- Holds a 7-inch service screen in the side of a robot's sheet-metal shell, from inside, with nothing to be seen outside.
- Datum: the shell's outer face. The sheet is 1.5 mm thick.
- The screen's body is 170 mm wide, 96 mm high and reaches 22 mm in. Its bezel, 180 by 106 mm, rests on the outer face.
- In the body's back are two M4 threads, 9 mm deep, 100 mm apart at mid-height.
- The shell's coat must not be scratched: contact is by four rubber feet, 14 mm in diameter and 3 mm thick, squeezed to 2.5 mm.
- Fingers press the screen inward onto the shell. This part only has to keep the bezel tight and free of rattle.
- 200 a year, dry indoor use.

The bezel already stops the screen from going in, so all I need is a steady pull from behind. A hat-shaped strap of 1.5 mm sheet steel, 30 mm wide, does it. Its web lies against the screen's back and takes the two M4 screws. Its legs run forward past the body, with 2.25 mm to spare at each side, and its feet turn outward behind the shell.

The feet's faces stand 4 mm behind the shell's outer face. That leaves 2.5 mm to the sheet, 0.5 mm less than the rubber's thickness. When the web is screwed home, it's mostly the steel that gives: from screw to rubber the strap is a lever of 49 mm, 30 by 1.5 mm in section, and bends at about 43 N/mm, while a pair of rubber feet takes over 200 N/mm. So the rubber is squeezed by less than 0.1 mm and doesn't come down to the brief's 2.5 mm. Each foot of the strap pulls with about 20 N. Both together, 40 N, are ten times the weight of the 0.38 kg screen, which keeps the bezel tight and free of rattle. To bring the rubber down to 2.5 mm, two things must change: the rubber feet must be of firm cellular rubber, about 40 N/mm a pair, and the strap's legs 0.5 mm longer. Rubber and steel then share 1 mm, about half each, and the pull stays at about 20 N a foot. The geometry sets the pull, not the fitter's hand. Each foot is 18 mm long and carries two of the rubber feet side by side.

Four plain bends in a laser-cut strip need no tool of their own. The feet are folded first.

The model, in FreeCAD:

```python
"""Screen bracket. Screwed to the service screen, it bears on the shell through four squeezed rubber pads and so pulls the bezel tight."""

import math
import FreeCAD as App
import Part
from FreeCAD import Vector

SIDES = (-1, 1)
SHEET, BEND = 1.5, 1.5  # sheet steel and its inner bend radius
CLEAR = {3: 3.4, 4: 4.5, 5: 5.5, 6: 6.6, 8: 9, 10: 11}  # clearance holes
PANEL_W = 180
PANEL_DEEP, PANEL_SCREWS, PANEL_FOOT, PANEL_PAD = 22, 100, 18, 2.5


def grid(a, b, at=(0, 0)):
    """The corners of an a x b hole pattern; two holes if b is 0."""
    return [(at[0] + i * a / 2, at[1] + j * b / 2) for i in SIDES for j in (SIDES if b else (0,))]


def strip(points, t=SHEET, radius=BEND):
    """The section of a bent sheet whose middle line runs through points (x, z). radius: inside, one for all bends or one for each."""
    points = [Vector(px, 0, pz) for px, pz in points]
    radii = radius if isinstance(radius, tuple) else [radius] * (len(points) - 2)
    ways = [(b - a).normalize() for a, b in zip(points, points[1:])]
    normals = [Vector(-w.z, 0, w.x) * (t / 2) for w in ways]
    first, last = [Part.makeLine(p - n, p + n) for p, n in ((points[0], normals[0]), (points[-1], normals[-1]))]
    chains = []
    for side in SIDES:
        edges = []
        at = points[0] + normals[0] * side
        for k, r in enumerate(radii):
            half = ways[k].getAngle(ways[k + 1]) / 2
            setback = (r + t / 2) * math.tan(half)
            start = points[k + 1] - ways[k] * setback + normals[k] * side
            end = points[k + 1] + ways[k + 1] * setback + normals[k + 1] * side
            outward = (ways[k] - ways[k + 1]).normalize()
            centre = points[k + 1] - outward * ((r + t / 2) / math.cos(half))
            middle = centre + outward * (start - centre).Length
            edges += [Part.makeLine(at, start), Part.Arc(start, middle, end).toShape()]
            at = end
        edges.append(Part.makeLine(at, points[-1] + normals[-1] * side))
        chains.append(edges)
    return Part.Face(Part.Wire(chains[0] + [last] + chains[1][::-1] + [first]))


x, foot, web = PANEL_W / 2 - 2, -1.5 * SHEET - PANEL_PAD, -PANEL_DEEP - SHEET / 2
section = strip([(-x - PANEL_FOOT, foot), (-x, foot), (-x, web), (x, web), (x, foot), (x + PANEL_FOOT, foot)])
section.translate(Vector(0, -15, 0))
bracket = section.extrude(Vector(0, 30, 0))
holes = [Part.makeCylinder(CLEAR[4] / 2, SHEET, Vector(hx, hy, -PANEL_DEEP - SHEET)) for hx, hy in grid(PANEL_SCREWS, 0)]
bracket = bracket.cut(holes)

result = bracket
Part.show(result)
```
